Radio reception on our drone suffers near its metal decks, so each receiver aerial has to sit outside them. Please design its support.

Datum: the aircraft's axis, on the lower deck's upper face. The deck is 2 mm thick and its edge lies 153.5 mm out. Two M2.5 x 6 screws come up through it at 136 and 146 mm.

The aerial is a rod 62 mm long and 3 mm thick, with a 1.1 mm coaxial lead leaving its middle toward the aircraft. It should lie level, parallel to the deck's edge, and at least 30 mm beyond it: about a quarter wave at 2.4 GHz. No metal near the rod.

The landing surface is 5 mm below the datum and must not be touched. The rod weighs 1.5 g; knocks are the real load. We need 1,200 a year, for outdoor use.

Close to an aerial the support has to be plastic, and 1,200 a year is thin for a mould. It is printed in PA12 powder.

A bar 10 mm wide and 7 mm high runs from 131 to 188.5 mm. It lies flat on the deck and continues level beyond the edge, so the holder stays 5 mm above the ground. The two screws enter brass inserts from below, in holes 5.5 mm deep that leave 1.5 mm of plastic above.

The rod's axis is at 185 mm, which is 31.5 mm clear of the deck. The end widens to 20 mm to support the middle of the rod. A 3.2 mm groove, open at the top, lets the rod drop in for gluing.

From the deck's edge outward, a 3 mm wide channel takes the coaxial lead down to the rod's level and shields it from snagging. Corners are rounded 1.5 mm.

The part in FreeCAD (millimetres):

```python
"""Dipole holder. Stands on the bottom plate and carries a dipole out past its edge, along X. Origin: the aircraft's axis on that plate."""

import FreeCAD as App
import Part
from FreeCAD import Vector

INSERT_D = 3.5
INSERT_HOLE = 5.5
SIDE_R = 153.5
DIPOLE_R = 185
DIPOLE_D = 3
DIPOLE_Z = 4
OUTRIGGER_SCREW_RS, OUTRIGGER_W, OUTRIGGER_H, OUTRIGGER_HEAD = (136, 146), 10, 7, 20

start, end = OUTRIGGER_SCREW_RS[0] - OUTRIGGER_W / 2, DIPOLE_R + OUTRIGGER_H / 2
holder = Part.makeBox(end - start, OUTRIGGER_W, OUTRIGGER_H, Vector(start, -OUTRIGGER_W / 2, 0))
head = Part.makeBox(OUTRIGGER_H, OUTRIGGER_HEAD, OUTRIGGER_H, Vector(end - OUTRIGGER_H, -OUTRIGGER_HEAD / 2, 0))
holder = holder.fuse(head).removeSplitter()
holder = holder.makeFillet(1.5, [e for e in holder.Edges if e.BoundBox.ZLength > OUTRIGGER_H / 2])

for r in OUTRIGGER_SCREW_RS:
    holder = holder.cut(Part.makeCylinder(INSERT_D / 2, INSERT_HOLE, Vector(r, 0, 0)))

holder = holder.cut(Part.makeCylinder(DIPOLE_D / 2 + 0.1, OUTRIGGER_HEAD,
                                      Vector(DIPOLE_R, -OUTRIGGER_HEAD / 2, DIPOLE_Z), Vector(0, 1, 0)))
holder = holder.cut(Part.makeBox(DIPOLE_D + 0.2, OUTRIGGER_HEAD, OUTRIGGER_H,
                                 Vector(DIPOLE_R - DIPOLE_D / 2 - 0.1, -OUTRIGGER_HEAD / 2, DIPOLE_Z)))
holder = holder.cut(Part.makeBox(DIPOLE_R - SIDE_R, DIPOLE_D, OUTRIGGER_H,
                                 Vector(SIDE_R, -DIPOLE_D / 2, DIPOLE_Z - DIPOLE_D / 2)))

result = holder.removeSplitter()
Part.show(result)
```
